- Platform of a small three-wheel robot. Three are stacked; the lowest also joins the wheel drives. 3,000 a year.
- Datum: the centre, with drives at 0°, 120° and 240°.
- Drive brackets: 40 mm wide, out to 96.5 mm; four M3 screws each, 62 and 86 mm out, 15 mm either side of the drive's line. A narrower bracket uses 67 and 81 mm, and 8 mm.
- Columns: M3, 61 mm out at 60°, 180° and 300°, 4.7 mm across flats.
- Wheels start 123 mm out on each drive's line.
- User equipment: M3 screws in varying places, 150 cm² of surface. Motor leads pass up the middle.
- Load: 3 kg on top. Each wheel pushes up with 19 N, 153 mm out; hard braking raises one to 33 N.
- At most 300 g. Indoors, dry, often handled.

The wheels stand well outside the platform, so they bend it, and the lowest one takes that alone. I choose 2 mm stainless 304, laser-cut and powder coated. I estimate up to 170 MPa at the slots' ends when standing loaded, against a yield of about 215. At 1.5 mm it would be about 300. Hard braking can still pass yield there, so this needs a test and a speed ramp.

The outline follows the interfaces: 40 mm edges, 96 mm out, match the brackets, and long edges 65 mm out pass just beyond the columns. That leaves about 175 cm² and 280 g, where a full disc of 96 mm radius would weigh 140 g more.

Six radial slots 4 mm wide and six edge slots 3.6 mm wide take M3 screws where the user wants them. Eight more 3.4 mm holes serve accessories on one side. The leads get a 20 mm centre hole.

The model, in build123d:

```python
"""Deck."""

import math
from build123d import *

DECK_T = 2  # the bottom deck alone takes the wheels' moments: with the payload, 80 MPa in its webs and up to 170 at the slots' ends
DECK_REACH = 96  # centre to a short edge
SHORT_EDGE = 40
DECK_CORNER_R = 3
CENTRE_HOLE_D = 20
DECK_HOLE_D = 3.4  # M3 clearance; coated, it holds a bracket's bearing within a degree
COLUMN_R = 61
RAY_SLOT = (17, 48, 4)  # end centres from the middle, width
EDGE_SLOT_R = 57
EDGE_SLOT = (5, 51.5, 3.6)  # end centres from the column, width
BRACKET_HOLES = [(86, 15), (62, 15)]  # each on both sides of every axle
SPARE_HOLES = [(81, 8), (67, 8)]  # for a narrower bracket, likewise
ACCESSORY_HOLES = [(3.5, 40.5), (3.5, -40.5), (13.5, 35), (13.5, -35), (60.5, 22), (60.5, -22), (45.5, 22), (32.5, -22)]
CLEAR = {2.5: 2.7, 3: 3.4, 4: 4.4, 5: 5.4}  # clearance holes


def polar(r, angle, about=(0, 0)):
    return about[0] + r * math.cos(math.radians(angle)), about[1] + r * math.sin(math.radians(angle))


def turned_by(point, angle):
    return polar(math.hypot(*point), angle + bearing((0, 0), point))


def bearing(a, b):
    return math.degrees(math.atan2(b[1] - a[1], b[0] - a[0]))


def deck_outline():
    with BuildSketch() as outline:
        Polygon(*[turned_by((DECK_REACH, side * SHORT_EDGE / 2), a) for a in (0, 120, 240) for side in (-1, 1)], align=None)
        fillet(outline.vertices(), DECK_CORNER_R)
    return outline.sketch


with BuildPart() as deck:
    extrude(deck_outline(), amount=DECK_T)
    with BuildSketch():
        Circle(CENTRE_HOLE_D / 2)
        inner, outer, width = RAY_SLOT
        with PolarLocations((inner + outer) / 2, 6):
            SlotCenterToCenter(outer - inner, width)
        inner, outer, width = EDGE_SLOT
        with PolarLocations(EDGE_SLOT_R, 3, start_angle=60):
            with Locations((0, (inner + outer) / 2), (0, -(inner + outer) / 2)):
                SlotCenterToCenter(outer - inner, width, rotation=90)
        with PolarLocations(COLUMN_R, 3, start_angle=60):
            Circle(CLEAR[3] / 2)
        with PolarLocations(0, 3):
            with Locations([(r, side * t) for r, t in BRACKET_HOLES + SPARE_HOLES for side in (1, -1)]):
                Circle(DECK_HOLE_D / 2)
        with Locations(ACCESSORY_HOLES):
            Circle(DECK_HOLE_D / 2)
    extrude(amount=DECK_T, mode=Mode.SUBTRACT)

result = deck.part
```
